When an air actuator reaches the end of its quarter turn, a stop screw pushes its pinion sideways. This bearing holds the top of the pinion against that push.
- Pinion: nickel-plated steel journal, 21.84 mm before plating and 9 mm long.
- Housing: anodised aluminium with a 25 mm bore, 8.2 mm deep, open downward into a 44 mm pocket. The bearing goes in from the pocket.
- A hardened steel stop cam turns with the pinion, 1.1 mm below the pocket's roof. It must not rub on the aluminium.
- Load: 6.4 kN at the stop screw, 61.8 mm above the lower bearing; this bearing's middle is 69.9 mm above it. So it takes 6.4 × 61.8 / 69.9 = 5.7 kN at 8 bar.
- Motion: 90 degrees and back, 50 times a day for ten years, greased.
- Surroundings: -10 to 50 °C.
- Quantity: 6,000 a year.

Movement here is slow and short but heavily loaded, and the bearing must also keep steel off aluminium. Acetal slides well on a plated journal. The part is simple and round, so it is turned from rod.

It is 9 mm long, the whole length of the journal. The flange lies below the seat, though, and the 0.6 mm lead-in stands clear of its wall, so aluminium backs only 9 - 1 - 0.6 = 7.4 mm. There the load spreads to 5,700 / (22 × 7.4) = 35 MPa, which is high for acetal and has to be proved by test.

A flange, 1 mm thick and 32 mm across, lies in the 1.1 mm gap between cam and roof. The cam therefore runs against plastic if the pinion rises, and the flange also sets how deep the bearing is pressed.

The outside is 25.05 mm, a light press in the 25 mm seat, with a tapered lead-in at the top. Pressing closes the bore a little. It is made 22 mm, 0.16 mm over the bare journal, so that the pinion still turns freely.

CAD program (build123d, mm):

```python
"""Upper bearing."""

from collections import namedtuple
from math import radians, tan
from build123d import *

CUT = Mode.SUBTRACT
Ring = namedtuple("Ring", "bore outside length")
UPPER_BEARING, BEARING_FLANGE = Ring(22, 25, 9), Ring(22, 32, 1)  # takes the side force of the stops


def revolved(points, on=Plane.XY, mode=Mode.ADD):
    """Revolves a closed (radius, height) outline about the normal of a plane."""
    with BuildSketch(Plane(on.origin, on.x_dir, -on.y_dir)) as half:
        Polygon(*points, align=None)
    revolve(half.sketch, Axis(on.origin, on.z_dir), mode=mode)


def turned(profile, on=Plane.XY, mode=Mode.ADD):
    revolved([(0, profile[0][1]), *profile, (0, profile[-1][1])], on, mode)


def boss(on, d, height, draft=0, mode=Mode.ADD):
    """A round boss or pocket that narrows away from its plane."""
    turned([(d / 2, 0), (d / 2 - abs(height) * tan(radians(draft)), height)], on, mode)


def bearing_profile():
    r, t = UPPER_BEARING.outside / 2 + 0.025, BEARING_FLANGE.length
    return [(r - 0.3, UPPER_BEARING.length), (r, UPPER_BEARING.length - 0.6), (r, t), (BEARING_FLANGE.outside / 2, t), (BEARING_FLANGE.outside / 2, 0)]


with BuildPart() as part:
    turned(bearing_profile())
    boss(Plane.XY, UPPER_BEARING.bore, UPPER_BEARING.length, mode=CUT)

result = part.part
```
